A skirt closes each long side of a cutting table. This panel covers half a side and, turned round, the half diagonally opposite. 120 a year.

Distances are from the table's centre line (out), its middle (along) and the floor (up).
- Frame tube: outer face 965 out, M4 threads 692 up, at 230, 690 and 1,230 along. A rail begins 705 up.
- Legs and a low tube: outer face 883 out. M4 threads 215 up, at 177.5 and 1,077.5 along. The legs end 1,305 along, the table 1,400.
- At one of the panel's two places, arms run out under the low tube, at 150 and 800 along. Their tops are 195 up.
- The end panels slope from the legs' face at 278 up to 980 out at 555 up. The corner must match.
- The gantry carries a sensor past, 692 up and 977 out, and a gear, 677 to 716 up and 979 out.
- A steel flag, 50 long and 16 high, sits on the tube 692 up, at 1,125 or 1,341 along. It must stay when the panel comes off.

Sensor and gear decide the top of this panel. The skirt stands 980 mm out, but they pass at 977 and 979. So the sheet turns in at 670 mm up, 5 mm below the gear, and ends in a lip against the frame tube. The lip's screws then stay about 7 mm clear of the sensor. It stops at 702 mm, just under the rail.

Below, the panel is upright to 555 mm, slopes in to the legs at 278 mm and ends 196 mm above the floor, 1 mm over the arms. That makes four bends in one blank of 1.9 mm DC01, which is laser-cut, folded from the lip down and powder coated. The free end is cut at a slant, from 1,304.5 to 1,399.5 mm, to meet the end panel's slope.

Two notches, 54 mm wide and open at the top, clear the flag. Each panel needs only one, but with both the same part fits either place. The 5.5 mm holes for M4 screws allow for a welded frame.

The model, in FreeCAD:

```python
"""Side panel right: x runs along from the table's middle, y up from the panel's lower edge (196 above the floor), z out from the legs' face (883 from the centre line)."""

import math
import FreeCAD as App
import Part
from FreeCAD import Vector

X = Vector(1, 0, 0)
Z = Vector(0, 0, 1)
SIDES = (1, -1)
SKIN_T = 1.9
THIN_PLATE = 9.53
CLEAR = {3: 3.4, 4: 4.5, 5: 5.5, 6: 6.6, 8: 9}
BED_L = 2800
FRAME_X = 965
LEG_TUBE = (100, 100, 4)
BAR_TUBE = (40, 40, 4)
LEG_X = 833
LEG_Y = 1255
SHELF_Z = 235
STRETCHER_Z = SHELF_Z - BAR_TUBE[1] / 2
SKIRT_BOTTOM, SKIRT_KNEE, SKIRT_FOLD, SKIRT_X = 196, 278, 555, 980
LEDGE_Z, LIP_Z, SKIRT_SCREW_Z = 670, 702, 692
SEAM = 0.5
SIDE_SCREW_Y, SIDE_LOW_Y = (230, 690, 1230), 450
FLAG = (50, 16, THIN_PLATE)
X_FLAG_Y = (-1125, 1341)


def folded_section(points, t, radius):
    """The face of a folded section, from the corners of its underside, and the (from, to) of each flat's underside."""
    legs = [(b - a).normalize() for a, b in zip(points, points[1:])]
    ups = [X.cross(leg) for leg in legs]
    flats, under, over = [], [], []
    start = points[0]
    for k, corner in enumerate(points[1:-1]):
        u, v, n, m = legs[k], legs[k + 1], ups[k], ups[k + 1]
        angle = math.atan2(u.cross(v).x, u.dot(v))
        back = (radius + t * (angle > 0)) * math.tan(abs(angle) / 2)
        a, b = corner - u * back, corner + v * back
        reach = t + radius if angle > 0 else -radius
        half = (n + m).normalize()
        middle = a + n * reach - half * reach
        under += [Part.LineSegment(start, a), Part.Arc(a, middle, b)]
        over += [Part.LineSegment(start + n * t, a + n * t), Part.Arc(a + n * t, middle + half * t, b + m * t)]
        flats.append((start, a))
        start = b
    end, n = points[-1], ups[-1]
    flats.append((start, end))
    under += [Part.LineSegment(start, end), Part.LineSegment(end, end + n * t)]
    over.append(Part.LineSegment(start + n * t, end + n * t))
    close = Part.LineSegment(points[0] + ups[0] * t, points[0])
    edges = [curve.toShape() for curve in under + over[::-1] + [close]]
    return Part.Face(Part.Wire(edges)), flats


def pierce(points, d):
    return [Part.makeCylinder(d / 2, 120, Vector(x, y, -10)) for x, y in points]


def window(x, y, radius):
    box = Part.makeBox(abs(x[1] - x[0]), abs(y[1] - y[0]), 120, Vector(min(x), min(y), -10))
    return box.makeFillet(radius, [e for e in box.Edges if e.BoundBox.ZLength > 100])


def skirt_section(inset, *top):
    return [(0, 0), (SKIRT_KNEE - SKIRT_BOTTOM, 0), (SKIRT_FOLD - SKIRT_BOTTOM, inset), *((z - SKIRT_BOTTOM, w) for z, w in top)]


def side_panel():
    # two halves, which meet in front of the middle leg
    foot = LEG_X + LEG_TUBE[0] / 2
    out, lip = SKIRT_X - SKIN_T - foot, FRAME_X - foot
    section = skirt_section(out, (LEDGE_Z, out), (LEDGE_Z, lip), (LIP_Z, lip))
    face, flats = folded_section([Vector(SEAM, y, z) for y, z in section], SKIN_T, SKIN_T)
    short, long, top = LEG_Y + LEG_TUBE[0] / 2 - SEAM, BED_L / 2 - SEAM, LIP_Z - SKIRT_BOTTOM
    panel = face.extrude(X * (long - SEAM))

    # the end slants from short to long over the sloping flat, square to the sheet
    a, b = flats[1][0] + X * (short - SEAM), flats[1][1] + X * (long - SEAM)
    slope = (flats[1][1] - flats[1][0]).normalize()
    normal = X.cross(slope)
    far, down = (b - a) * 1.1, slope * -100
    corners = [p - normal * 50 for p in (a, a + far, a + down + X * far.x, a + down, a)]
    panel = panel.cut(Part.Face(Part.makePolygon(corners)).extrude(normal * 100))

    screw_y = SKIRT_SCREW_Z - SKIRT_BOTTOM
    cuts = pierce([(x, screw_y) for x in SIDE_SCREW_Y], CLEAR[5])
    for y in X_FLAG_Y:  # the panel comes off without the flags
        cuts.append(window([abs(y) + s * (FLAG[0] / 2 + 2) for s in SIDES], (screw_y - FLAG[1] / 2 - 2, top + 5), 2))
    cuts += pierce([(LEG_Y / 2 + s * SIDE_LOW_Y, STRETCHER_Z - SKIRT_BOTTOM) for s in SIDES], CLEAR[5])
    return panel.cut(cuts).removeSplitter()


result = side_panel()
Part.show(result)
```
